This part joins a small servo motor to the gearbox that turns a robot's tool, and keeps the gearbox's grease out of the motor.

It lies on the floor of a 79 mm bore in the wrist; measure forward from that floor. The gearbox's case, which the same bore centres, seats at 14 mm, with a spigot 48 mm across that reaches 3 mm back. Six M4 screws on a 71 mm circle, the first at 30°, run through the case and past this part into the wrist.

The motor comes from behind. Its face is at 0, its pilot is 30 mm across and 2.5 mm high, and it has two M4 screws on a 46 mm circle, at 45° and 225° seen from the motor. The gearbox's input hub, 14 mm in diameter, turns at up to 5,000 rpm and needs a 14×24×6 lip seal.

Clamped here, it carries 33 N·m of peak gearbox reaction and about 20 N·m from the payload.

Motor, seal and gearbox must share one axis, so I turn the rim and the seats of motor and seal in one chucking. Aluminium 6061-T6 keeps weight off the wrist and is ample in compression between two flat faces.

The disc is 78.96 mm across and 14 mm thick, which fills the gap exactly. From the motor's side, the bore steps through that thickness: 30 mm for the pilot, 3 mm deep; 24 mm for the seal, 6 mm deep; then a lip with an 18 mm hole, 1.5 mm thick, which backs the seal. The last 3.5 mm open to 48 mm for the gearbox's spigot. That spigot is 3 mm long, so it ends 0.5 mm short of the lip. In a recess only 3 mm deep it would have no room to spare, and could touch bottom first and leave a gap under the case where the six screws pull.

Six clearance holes let the gearbox's screws pass into the wrist, so the reaction goes through the clamped faces and not through the motor's screws. For the motor there are two tapped M4 holes, 10.5 mm deep. They open into the grease side, so their screws need threadlocker as a seal.

CAD program (CadQuery, mm):

```python
"""J6 motor flange."""

import math
import cadquery as cq

LEAD_IN = 0.5
FIT = 0.04
THREAD = {3: (0.5, 2.5, 3.4, 5.5, 2.5), 4: (0.7, 3.3, 4.5, 7, 3), 5: (0.8, 4.2, 5.5, 8.5, 4), 6: (1, 5, 6.6, 10, 5),
          8: (1.25, 6.8, 9, 13, 6), 10: (1.5, 8.5, 11, 16, 8), 12: (1, 11, 12.5, 18, 10)}
J6_MOTOR_X = 49
J6_SEAL = (14, 24, 6)

# AC servo motor 40 mm 100 W 220 V, 24 V brake, absolute encoder
J6_MOTOR_PILOT = 30
J6_MOTOR_PCD = 46
J6_MOTOR_BOLT = 4

# strain wave reducer size 17, 50:1; steps of the case are (diameter, z at the top)
J6_REDUCER_FLANGE = (79, 34)
J6_REDUCER_SPIGOT = (48, 37)
J6_OUTPUT_X = 97


def ring(pcd, count, start=0.0, centre=(0, 0)):
    return [polar(pcd / 2, start + 360 * k / count, centre) for k in range(count)]


def polar(radius, angle, centre=(0, 0)):
    return (centre[0] + radius * math.cos(math.radians(angle)), centre[1] + radius * math.sin(math.radians(angle)))


J6_CASE_BOLT = 4
J6_CASE_BOLTS = ring(71, 6, 30)
J6_MOTOR_BOLTS = ring(J6_MOTOR_PCD, 2, -45)
J6_MOTOR_WALL = 10.5  # this wall ends 0.5 short of the reducer's spigot


def stepped(steps, sign=-1, start=0.0, lead=LEAD_IN):
    """A wall from (diameter, z at its top) steps, with a chamfer on each edge that stands out. sign: -1 outside, 1 inside."""
    points, z = [], start
    for k, (d, top) in enumerate(steps):
        r = d / 2
        first = k == 0 or sign * (steps[k - 1][0] - d) > 3 * lead
        last = k == len(steps) - 1 or sign * (steps[k + 1][0] - d) > 3 * lead
        points += [(r + sign * lead, z), (r, z + lead)] if first else [(r, z)]
        points += [(r, top - lead), (r + sign * lead, top)] if last else [(r, top)]
        z = top
    return points


J6_SEAL_Z = 3  # where the seal's seat begins, ahead of the motor's pilot

thick = J6_OUTPUT_X - J6_REDUCER_FLANGE[1] - J6_MOTOR_X
outside = stepped([(J6_REDUCER_FLANGE[0] - FIT, thick)])
inside = stepped([(J6_MOTOR_PILOT, J6_SEAL_Z), (J6_SEAL[1], J6_SEAL_Z + J6_SEAL[2]),
                  (J6_SEAL[0] + 4, J6_MOTOR_WALL), (J6_REDUCER_SPIGOT[0], thick)], 1)

# Clearance holes for the case screws, and tapped holes for the motor's
case_holes = cq.Workplane("XY").pushPoints(J6_CASE_BOLTS).circle(THREAD[J6_CASE_BOLT][2] / 2).extrude(thick)
motor_holes = cq.Workplane("XY").pushPoints(J6_MOTOR_BOLTS).circle(J6_MOTOR_BOLT / 2).extrude(J6_MOTOR_WALL + 1)

flange = (
    cq.Workplane("XZ")
    .polyline([*outside, *reversed(inside)])
    .close()
    .revolve(360, (0, 0, 0), (0, 1, 0))
    .cut(case_holes)
    .cut(motor_holes)
)

result = flange
```
